An android's face has a soft silicone skin, 2.8 mm thick, that must come off for service. Small fasteners bonded into its inner face plug into sockets in the skull and in moving parts. Design the fastener.

- Socket: 3.1 mm bore, 2.9 mm deep. An O-ring of 2 mm bore and 1 mm cord lies in a groove of 4.1 mm diameter and 1.2 mm width, centred 1.3 mm below the mouth.
- The skin can be recessed by 1 mm at most, over a circle of 8 mm.
- The skin pulls sideways with about 2 N (a strip 10 mm wide at twice its length).
- Pushed in and pulled out by hand, many times, without cutting the ring.
- Indoors; wiped with cleaning fluid.
- 690 a year.

The fastener must hold a very soft skin over a wide area, yet let go of its socket by hand. A disc of 7 mm gives 38 mm² to bond, and at 0.8 mm thick it leaves at least 2 mm of skin over it.

The stem is 2.9 mm in diameter and 2.8 mm long, 0.1 mm short of the socket's floor, so the disc seats first. A neck of 2.3 mm, 1.1 mm wide, lies at the O-ring's depth. There the ring has 0.9 mm of room for its 1 mm cord and rests lightly squeezed; the full stem leaves it 0.6 mm, which makes the snap. Above and below the neck the stem bears on the bore, so a sideways pull doesn't tip it. The tip tapers to 1.9 mm to open the ring.

The neck's lower shoulder has a slope of 45°, 0.3 mm long, like the tip's, which opens the ring on the way out. A square shoulder, 0.3 mm high, would meet the cord only 0.15 mm from its middle, pinch the ring against the groove's edge and cut it in time; tumbling would only round the shoulder's edge. The slope leaves 0.15 mm of full stem below it to bear on the bore.

All of this is round, so it is turned from bar in one chucking, necked and parted off. Stainless 303 cuts freely and stands the cleaning. Tumbling takes off the edges that would nick ring or skin.

The part in CadQuery (millimetres):

```python
"""Skin stud."""

import cadquery as cq

STUD_D, STUD_THICK, STEM_D, STEM_LONG, STEM_NECK, NECK_WIDE = 7, 0.8, 2.9, 2.8, 2.3, 1.1  # a stud bears above and below its neck, which snaps into an O-ring
SNAP_AT = -1.3


def turned(profile):
    """Revolves a profile of (diameter, z) about z."""
    return cq.Workplane("XZ").polyline([(d / 2, z) for d, z in profile]).close().revolve(360, (0, 0), (0, 1))


def stud_profile(d):
    return [(STEM_D - 1, -STEM_LONG), (STEM_D, 0.5 - STEM_LONG), (STEM_D, 0), (d, 0), (d, STUD_THICK)]


d = STUD_D
low, high = SNAP_AT - NECK_WIDE / 2, SNAP_AT + NECK_WIDE / 2

part = turned([(0, -STEM_LONG), *stud_profile(d), (0, STUD_THICK)])
# the neck's lower shoulder slopes at 45 degrees, to open the ring on the way out
part = part.cut(turned([(STEM_NECK, high), (STEM_NECK, low), (STEM_NECK + 2, low - 1), (STEM_NECK + 2, high)]))

result = part
```
